Inspectors open this cover, the front half of the floor of an outdoor transformer's wiring space, and should need to undo only one screw. Measured from the unit's centre (rear positive) and its underside, the front wall's outer face is at depth -79.5, the side walls are 185 mm apart outside and 182 mm inside, and all end at height 1.9; an M4 nut sits behind the middle of the front wall at height 8.6. The rear cover stays in place, with its front edge at depth 1.25 and its floor's upper face at height 1.5. The cover must support its rear edge without a fastener, drain water and show plainly when it is wrongly fitted. Production is 3,000 a year.

With one screw at the front, the rear edge has to hook on to the other cover. I fold a three-lipped tray from 1.52 mm DC01 and let its floor run on as a tongue 170 mm wide, which passes between the side walls. The tongue joggles up by 2.0 mm, one sheet plus 0.5 mm of play, and lies over the rear cover as far as depth 10. Reliefs 3 mm wide free it from the floor beside it.

The end then turns up at 30° and rises 8 mm. It leads the tongue over the rear cover's edge as the pan slides back. Put underneath by mistake, it holds the pan's rear edge about 9 mm down, so the cover hangs open.

The lips are 13 mm high with 0.5 mm of play to the walls. The single 5 mm hole is at height 8.6. Open corners let water out.

CAD program (CadQuery, mm):

```python
"""Front pan."""

from math import cos, radians, sin, tan
import cadquery as cq

T = 1.52
BEND_R = 1.5
WIDTH = 185
DEPTH = 159
PLAY = 0.5  # between a wall and the lip outside it: two coats and the bends' scatter
LIP = 13
CORNER_GAP = 0.2
PAN_W, PAN_D = WIDTH + 2 * (PLAY + T), DEPTH + 2 * (PLAY + T)
SPLIT = 2.5  # between the pans
TONGUE_W, TONGUE_END, RELIEF = 170, 10, 3  # tongue of the front pan
TIP_H, TIP_ANGLE = 8, 30  # its tip leads it over the rear pan, and holds the cover wide open if it is put underneath
JOGGLE_Y, JOGGLE_ANGLE, JOGGLE_H = -10, 12, T + PLAY
RELIEF_Y = JOGGLE_Y - 2
SCREW_Z = 8.6
LIP_HOLE_D = 5


def channel(width, length, height, t):
    """A floor with its two edges along y folded up."""
    inside = (
        cq.Workplane("XY")
        .box(width - 2 * t, length, height, centered=(True, True, False))
        .edges("|Y and <Z")
        .fillet(BEND_R)
        .translate((0, 0, t))
    )
    return (
        cq.Workplane("XY")
        .box(width, length, height, centered=(True, True, False))
        .edges("|Y and <Z")
        .fillet(BEND_R + t)
        .cut(inside)
    )


def tray(width, depth, height, t):
    """A floor with four edges folded up."""
    bend = t + BEND_R
    sides = channel(width, depth - 2 * bend, height, t)
    ends = channel(depth, width - 2 * bend, height, t).rotate((0, 0, 0), (0, 0, 1), 90)
    side_lips = (
        cq.Workplane("XY", origin=(0, 0, bend))
        .rarray(width - t, 1, 2, 1)
        .rect(t, depth - 2 * (t + CORNER_GAP))
        .extrude(height - bend)
    )
    end_lips = (
        cq.Workplane("XY", origin=(0, 0, bend))
        .rarray(1, depth - t, 1, 2)
        .rect(width - 2 * (t + CORNER_GAP), t)
        .extrude(height - bend)
    )
    return sides.union(ends).union(side_lips).union(end_lips)


run, tip, step = JOGGLE_H / tan(radians(JOGGLE_ANGLE)), TIP_H / tan(radians(TIP_ANGLE)), T / 2 + JOGGLE_H

# the tongue steps up on to the rear pan
bends = [  # y and z on the middle line, angle, radius below, radius above
    (JOGGLE_Y, T / 2, JOGGLE_ANGLE, BEND_R + T, BEND_R),
    (JOGGLE_Y + run, step, JOGGLE_ANGLE, BEND_R, BEND_R + T),
    (TONGUE_END, step, TIP_ANGLE, BEND_R + T, BEND_R),
]
below = [(y + T / 2 * tan(radians(a / 2)), z - T / 2) for y, z, a, _, _ in bends]
above = [(y - T / 2 * tan(radians(a / 2)), z + T / 2) for y, z, a, _, _ in bends]
end_y, end_z = TONGUE_END + tip, step + TIP_H
dy, dz = T / 2 * sin(radians(TIP_ANGLE)), T / 2 * cos(radians(TIP_ANGLE))
tongue = (
    cq.Workplane("YZ")
    .polyline(
        [(RELIEF_Y, 0), *below, (end_y + dy, end_z - dz), (end_y - dy, end_z + dz), *reversed(above), (RELIEF_Y, T)]
    )
    .close()
    .extrude(TONGUE_W / 2, both=True)
)
radii = [b[3] for b in bends] + [b[4] for b in bends]
for (y, z), r in zip(below + above, radii):
    tongue = tongue.edges(cq.selectors.NearestToPointSelector((0, y, z))).fillet(r)

rear = cq.Workplane("XY").box(2 * PAN_W, PAN_D, 2 * LIP, centered=(True, False, True)).translate((0, -SPLIT / 2, 0))
relief = (
    cq.Workplane("XY")
    .box(TONGUE_W + 2 * RELIEF, -RELIEF_Y, T, centered=(True, False, False))
    .translate((0, RELIEF_Y, 0))
)
screw_hole = (
    cq.Workplane("XZ", origin=(0, -DEPTH / 2, SCREW_Z))
    .circle(LIP_HOLE_D / 2)
    .extrude(2 * T, both=True)
)

result = tray(PAN_W, PAN_D, LIP, T).cut(rear).cut(relief).union(tongue).cut(screw_hole)
```
